Two LEDs on a switch board sit behind a metal module cage, and their light must show at the front panel. Design the piece that carries it. Datum: x from the cage's centreline, y behind its mouth, z above the board, in mm.

- LEDs: x ±4.8, y 51.8, up to 1.0 tall.
- Panel holes: 2.54 diameter, x ±2.92, z 12.6; the panel's rear face is at y 3.5.
- Cage: flat roof at z 9.75, rear wall at y 48.7.
- Fixing: two springy metal clips, 0.25 thick, rise from the roof at x 0 to z 11.8. Their facing sides are at y 16.75 and 36.35. Each is 2.6 wide and has a window 1.2 wide, from z 10.45 to 11.35.
- It goes on by hand, without tools, and must not rattle.
- -40 to +85 °C.
- The mould has no slides.
- 500,000 are needed a year.

Clear polycarbonate suits both jobs: it carries light and survives a snap fit. One polished moulding holds both pipes, joined by two bridges and a rear tie.

Each pipe starts 1.2 mm above the board, just clear of its LED, and turns forward through a bend of 5 mm outside radius. Light meeting the surface at more than 39° from square stays inside. For light going straight up, that covers the rear 1.85 mm of the 3.2 mm foot, so brightness needs a test. The 2.25 x 2.2 mm bar then blends to a 1.8 mm tip, with 0.37 mm around it in the panel hole.

Four legs stand on the roof. Under the bridges, two opposed hooks, 1.0 mm wide, enter the clip windows. A small ramp above each barb pushes its clip back 0.05 mm, which holds the legs down.

The barbs' backs are open from above, so no slide is needed. The feet's sides have 0.5° of draft; their rear faces have none and rely on the polish.

CAD program (CadQuery, mm):

```python
"""Light guide."""

from math import radians, sqrt, tan
import cadquery as cq

T = 0.25
BAY_H = 8.95
BOARD, STANDOFF = 3.0, 0.3  # top of the host board, and the floor's height above it
BOTTOM = BOARD + STANDOFF
TOP = BOTTOM + BAY_H + 2 * T
PIPE_PITCH, TIP_D, TIP_Y, TIP_Z, TIP_EDGE = 5.84, 1.8, 1.7, BOARD + 12.6, 0.1
BLEND_Y, SPLAY_Y, SPLAY_R = (6.5, 14.7), (39.7, 45.3), 1.0
PIPE_W, PIPE_H, DRAFT = 2.25, 2.2, 0.5
PIPE_X, PIPE_TOP = PIPE_PITCH / 2, TIP_Z + TIP_D / 2
PIPE_UNDER = PIPE_TOP - PIPE_H
ELBOW_X, ELBOW_R = (3.65, 6.0), (2.0, 5.0)
FOOT_Y, FOOT_Z = (50.1, 53.4), BOARD + 1.2  # over the host's LEDs
FOOT_LEAN = (PIPE_UNDER - FOOT_Z) * tan(radians(DRAFT))
TIE, TIE_W, TIE_Z = 1.5, 12.2, 7.75
BRIDGE_Y, BRIDGE_L, GROOVE_W, GROOVE_H = 16.8, 1.5, (2.0, 1.2), 0.7
LEG, LEG_R, LEG_Y, STATIONS = 1.25, 0.15, 19.5, (0, 18)  # bridge and legs stand twice
HOOK_W = 1.0
HOOK_END = TOP + 0.55
HOOK_LEAD = 0.15
BARB, BARB_LAND, BARB_Z = 0.4, 0.1, TOP + 1.4
RAMP = 0.15
RAMP_H = 0.6
HOOKS = ((BRIDGE_Y, -1), (BRIDGE_Y + STATIONS[1] + BRIDGE_L, 1))  # the bridges' outer faces, and the way that each barb points


def about(middle, width):
    return middle - width / 2, middle + width / 2


# Right pipe: its plan, drafted, and trimmed to its side view
inner, outer = about(PIPE_X, PIPE_W)
ys = (BLEND_Y[0], *SPLAY_Y, FOOT_Y[1] + TIE)
outline = [
    *zip((outer, outer, ELBOW_X[1], ELBOW_X[1]), ys),
    *zip((ELBOW_X[0], ELBOW_X[0], inner, inner), ys[::-1]),
]
plan = cq.Sketch().polygon([*outline, outline[0]]).vertices("not (<Y or >Y)").fillet(SPLAY_R)
side = (
    cq.Sketch()
    .polygon([
        (BLEND_Y[1], PIPE_UNDER),
        (FOOT_Y[0], PIPE_UNDER),
        (FOOT_Y[0] + FOOT_LEAN, FOOT_Z),
        (FOOT_Y[1], FOOT_Z),
        (FOOT_Y[1], PIPE_TOP),
        (BLEND_Y[1], PIPE_TOP),
        (BLEND_Y[1], PIPE_UNDER),
    ])
    .vertices(cq.selectors.NearestToPointSelector((FOOT_Y[0], PIPE_UNDER, 0)))
    .fillet(ELBOW_R[0])
    .reset()
    .vertices(cq.selectors.NearestToPointSelector((FOOT_Y[1], PIPE_TOP, 0)))
    .fillet(ELBOW_R[1])
    .reset()
)
guide = (
    cq.Workplane("XY", origin=(0, 0, PIPE_TOP))
    .placeSketch(plan)
    .extrude(FOOT_Z - PIPE_TOP, taper=-DRAFT)
    .intersect(cq.Workplane("YZ").placeSketch(side).extrude(TIE_W))
)

# Round tip, blended into the bar
square = guide.faces("<Y").val().outerWire()
tip_plane = cq.Workplane("XZ", origin=(PIPE_X, BLEND_Y[0], TIP_Z))
r = TIP_D / 2
d = r / sqrt(2)
tip = (
    tip_plane.moveTo(d, d)
    .threePointArc((0, r), (-d, d))
    .threePointArc((-r, 0), (-d, -d))
    .threePointArc((0, -r), (d, -d))
    .threePointArc((r, 0), (d, d))
    .wire()
    .val()
)
blend = cq.Solid.makeLoft([tip, square], True)
rod = (
    cq.Workplane("XZ", origin=(PIPE_X, BLEND_Y[0], TIP_Z))
    .circle(r)
    .extrude(BLEND_Y[0] - TIP_Y)
    .faces("<Y")
    .chamfer(TIP_EDGE)
)
guide = guide.union(cq.Workplane(obj=blend)).union(rod)

# Legs that stand on the roof
legs = (
    cq.Workplane("XY", origin=(0, 0, TOP))
    .pushPoints([(PIPE_X, LEG_Y + y) for y in STATIONS])
    .rect(LEG, LEG)
    .extrude(PIPE_UNDER - TOP)
    .edges("|Z")
    .fillet(LEG_R)
)
guide = guide.union(legs).mirror("YZ", union=True)

# Two grooved bridges, and the rear tie
wide, narrow = GROOVE_W[0] / 2, GROOVE_W[1] / 2
for y in STATIONS:
    bridge = (
        cq.Workplane("XZ", origin=(0, BRIDGE_Y + y, PIPE_TOP))
        .polyline([
            (-PIPE_X, -PIPE_H),
            (PIPE_X, -PIPE_H),
            (PIPE_X, 0),
            (wide, 0),
            (narrow, -GROOVE_H),
            (-narrow, -GROOVE_H),
            (-wide, 0),
            (-PIPE_X, 0),
        ])
        .close()
        .extrude(-BRIDGE_L)
    )
    guide = guide.union(bridge)
tie = cq.Workplane("XY", origin=(0, FOOT_Y[1] + TIE / 2, TIE_Z)).box(TIE_W, TIE, TIE)
guide = guide.union(tie)

# Two opposed hooks; the pipes bow between them to let the second one snap
barb = ((-HOOK_LEAD, HOOK_END), (BARB, BARB_Z - BARB_LAND), (BARB, BARB_Z), (RAMP, BARB_Z), (0, BARB_Z + RAMP_H))
hook = ((-BRIDGE_L, PIPE_UNDER), (-BRIDGE_L, HOOK_END), *barb)
for face, way in HOOKS:
    guide = guide.union(
        cq.Workplane("YZ")
        .polyline([(face + way * out, z) for out, z in hook])
        .close()
        .extrude(HOOK_W / 2, both=True)
    )

result = guide
```
